A toy car's black front housing needs a yellow bonnet that gives the nose its face and hides a screw post.

Datum: front axle x = 0, forward positive; centreline y = 0; heights from the floor; mm.
- The housing's roof runs straight from (x -38, z 86) to (19, 75.5), then drops to (31, 68). It is 1.8 mm thick and 40 mm wide.
- The roof has four upright 3.1 mm holes at x = -18 and 7, y = ±10.
- The post to be hidden stands under the roof at (-34, 10); its 3.3 mm core hole opens through the roof.
- A row of ribs on the roof, 4 mm wide and 2.6 mm high, runs along the centreline from x = -37 to 9. It must stay in view.
- The car's body swings past on both sides, 20.8 mm from the centreline. It also passes over the roof's rear end, 35 mm from its pivot at (x -23, z 60).
- A child may pull at the cover with 90 N.
- 50,000 a year, used indoors.

Yellow on black without painting means a separate moulding in coloured ABS, which also glues well to an ABS housing.

The cover is a shallow cap that follows both slopes of the roof and stands 4.2 mm above them. Its top is 1.8 mm thick measured upright, which is 1.5 mm square to the steep front slope. At 35 mm wide it stays inside the roof and clear of the swinging body. Its rear top edge lies 33 mm from the body's pivot, so the body clears it there by over 1 mm too. A slot about 5.4 mm wide, open at the back, leaves the row of ribs in view; a wall 2 mm thick, on each side of the slot and across its front end, closes the hollow.

Ahead of the slot the hollow runs on across the middle, from x = 16.6 to 28.5, up to the same 1.8 mm top, or 2.4 mm under the chevron. Two separate hollows would leave the middle solid there: about 9 mm wide from x = 15 to 31, 4.2 mm high and 4.8 mm under the chevron. That lump would sink in the middle of the nose's face and slow the moulding.

Four 3 mm pegs reach 2.6 mm below the rim, right through the roof. Glued over 1.8 mm, they offer 4 x π x 3 x 1.8 = 68 mm², so a 90 N pull that they share evenly gives 1.3 MPa of shear even without glue on the rim. Pulled at its rear edge, the cover tips about its front edge, 68 mm away. The rear pegs, 49 mm from that edge, then take 90 x 68 x 49 / (2 x (49² + 24²)) = 50 N each, or 3 MPa, which glued ABS still bears. No screw shows.

The pegs stand upright rather than square to the slope, so they leave the mould along its pull. A raised chevron and short ribs decorate the top, and need no slides either.

The part in build123d (millimetres):

```python
"""Nose cover."""

import math
from functools import cache
from build123d import *

WALL, DRAFT, PIN_DRAFT = 1.8, 1.0, 0.6
LAND = 3
LEFT, RIGHT = 1, -1
SIDES = (RIGHT, LEFT)
ADD, CUT, KEEP = Mode.ADD, Mode.SUBTRACT, Mode.INTERSECT


def across(axis, level):
    """The sketch plane square to an axis: x takes (y, z), y takes (x, z), z takes (x, y)."""
    return {"x": Plane((level, 0, 0), (0, 1, 0), (1, 0, 0)), "y": Plane((0, level, 0), (1, 0, 0), (0, -1, 0)), "z": Plane((0, 0, level), (1, 0, 0), (0, 0, 1))}[axis]


def outline(*corners):
    """A sketch through corners (u, v) or (u, v, radius). Like every sketch here, it can be drawn inset."""
    def sketch(inset=0.0):
        points = [Vector(c[0], c[1]) for c in corners]
        sense = math.copysign(1, sum(a.cross(b).Z for a, b in zip(points, points[1:] + points[:1])))
        stops = []
        for k, corner in enumerate(corners):
            a, b = (points[k] - points[k - 1]).normalized(), (points[(k + 1) % len(points)] - points[k]).normalized()
            at = points[k] + Vector(-a.Y - b.Y, a.X + b.X) * (sense * inset / (1 + a.dot(b)))
            if len(corner) == 2:
                stops.append([at])
                continue
            radius = max(corner[2] - inset * math.copysign(1, sense * a.cross(b).Z), 0.3)
            half = math.radians(a.get_angle(b)) / 2
            stops.append([at - a * radius * math.tan(half), at + (b - a).normalized() * radius * (1 / math.cos(half) - 1), at + b * radius * math.tan(half)])
        return joined(stops)
    return sketch


def joined(stops):
    edges = []
    for stop, following in zip(stops, stops[1:] + stops[:1]):
        edges += [Edge.make_three_point_arc(*stop)] if len(stop) == 3 else []
        edges.append(Edge.make_line(stop[-1], following[0]))
    return Face(Wire(edges))


def disc(at, d):
    return lambda inset=0.0: Face(Wire.make_circle(d / 2 - inset, Plane((at[0], at[1], 0))))


def box(u0, u1, v0, v1, *radius):
    return outline((u0, v0, *radius), (u1, v0, *radius), (u1, v1, *radius), (u0, v1, *radius))


def symmetric(*half):
    """A plan (x, y) from its left half."""
    return outline(*half, *[(c[0], -c[1], *c[2:]) for c in reversed(half) if c[1]])


def pad(sketches, axis, start, end, draft=DRAFT, inset=0.0, edge=0.0, mode=ADD):
    """Extrudes sketches along an axis. They shrink toward the end by the draft; edge chamfers that end."""
    depth, slope = abs(end - start), math.tan(math.radians(draft))
    levels = [(start, inset), (end, inset + slope * depth + edge)]
    if edge:
        levels = [levels[0], (end - math.copysign(edge, end - start), inset + slope * (depth - edge)), levels[1]]
    sketches = sketches if isinstance(sketches, list) else [sketches]
    add([Solid.make_loft([across(axis, level) * sketch(by).outer_wire() for level, by in levels], ruled=True) for sketch in sketches], mode=mode)


def slab(sketches, axis, start, end, inset=0.0, mode=ADD):
    """Extrudes without draft: across the pull of the mould, or along it for a peg's short land."""
    way = {"x": Vector(1, 0, 0), "y": Vector(0, 1, 0), "z": Vector(0, 0, 1)}[axis] * (end - start)
    sketches = sketches if isinstance(sketches, list) else [sketches]
    add([Solid.extrude(across(axis, start) * sketch(inset), way) for sketch in sketches], mode=mode)


def fitted(sketches, axis, root, tip, mode=ADD):
    """A peg, or cut a seat, that is drafted from its root and ends in a straight land."""
    land = tip + math.copysign(LAND, root - tip)
    with BuildPart(mode=Mode.PRIVATE) as pegs:
        pad(sketches, axis, root, land, PIN_DRAFT, inset=-abs(land - root) * math.tan(math.radians(PIN_DRAFT)))
        slab(sketches, axis, land, tip)
    add(pegs.part, mode=mode)


def ridge(corners, base, inset=0.0):
    """A drafted block from base up to the plane of its corners (x, y, z)."""
    a, b, c = [Vector(corner) for corner in corners[:3]]
    normal, top = (b - a).cross(c - a), max(corner[2] for corner in corners) + 2
    with BuildPart() as block:
        pad(outline(*[corner[:2] for corner in corners]), "z", base, top, inset=inset - (top - base) * math.tan(math.radians(DRAFT)))
        split(bisect_by=Plane(a - Vector(0, 0, 1.1 * inset), z_dir=normal * normal.Z), keep=Keep.BOTTOM)
    return block.part


NOSE_FRONT = 32
NOSE_TOP = [(NOSE_FRONT - 1, 68), (19, 75.5), (-38, 86)]
COVER_PEGS = [(x, side * 10) for x in (-18, 7) for side in SIDES]
PEG_D = 3


def nose_level(x):
    (x0, z0), (x1, z1) = NOSE_TOP[1:]
    return z0 + (z1 - z0) * (x - x0) / (x1 - x0)


def nose_rib(x, length, sunk, high, above=0.0):
    return outline(*[(u, nose_level(u) + above + v) for u, v in ((x - length / 2, -sunk), (x + length / 2, -sunk), (x + length / 2 - 0.3, high), (x - length / 2 + 0.3, high))])


@cache
def make_nose_cover():
    high, rear = 4.2, NOSE_TOP[2][0]
    plan = symmetric((rear + 0.5, 12), (rear + 6, 17.5), (24, 17.5), (NOSE_FRONT - 1.2, 14.5))

    def band(rise):
        return outline(*[(x, z + rise) for x, z in NOSE_TOP], (rear, 60), (NOSE_TOP[0][0], 60))

    with BuildPart(mode=Mode.PRIVATE) as room:
        pad(symmetric((16.6, 4.4), (rear + 3, 4.4), (rear + 3, 11.5), (rear + 7, 15.5), (23.5, 15.5), (28.5, 13)), "z", 66, 92)  # both sides of the slot, and across the middle ahead of it
        slab(band(high - WALL), "y", -20, 20, mode=KEEP)
    with BuildPart() as cover:
        pad(plan, "z", 66, 92)
        slab(band(high), "y", -20, 20, mode=KEEP)
        (x0, z0), (x1, z1) = NOSE_TOP[:2]
        for plan in ([(19.4, 8.5), (23, 8.5), (26.5, 5), (26.5, -5), (23, -8.5), (19.4, -8.5)], *[[(20.5, side * 13.2), (20.5, side * 15.4), (29.6, side * 11), (29.6, side * 8.8)] for side in SIDES]):  # the chevron on its front
            add(ridge([(x, y, z0 + (z1 - z0) * (x - x0) / (x1 - x0) + high + 0.6) for x, y in plan], 66))
        add(room.part, mode=CUT)
        slab(band(0), "y", -20, 20, mode=CUT)
        pad(box(rear - 2, 15, -2.8, 2.8, 1), "z", 92, 72, mode=CUT)
        for side in SIDES:
            slab([nose_rib(x, 3.4, 0.5, 0.7, high) for x in range(-29, 18, 6)], "y", side * 7, side * 13)
        for x, y in COVER_PEGS:
            fitted(disc((x, y), PEG_D), "z", nose_level(x) + high - 1, nose_level(x) - 2.6)
    return cover.part


result = make_nose_cover()
```
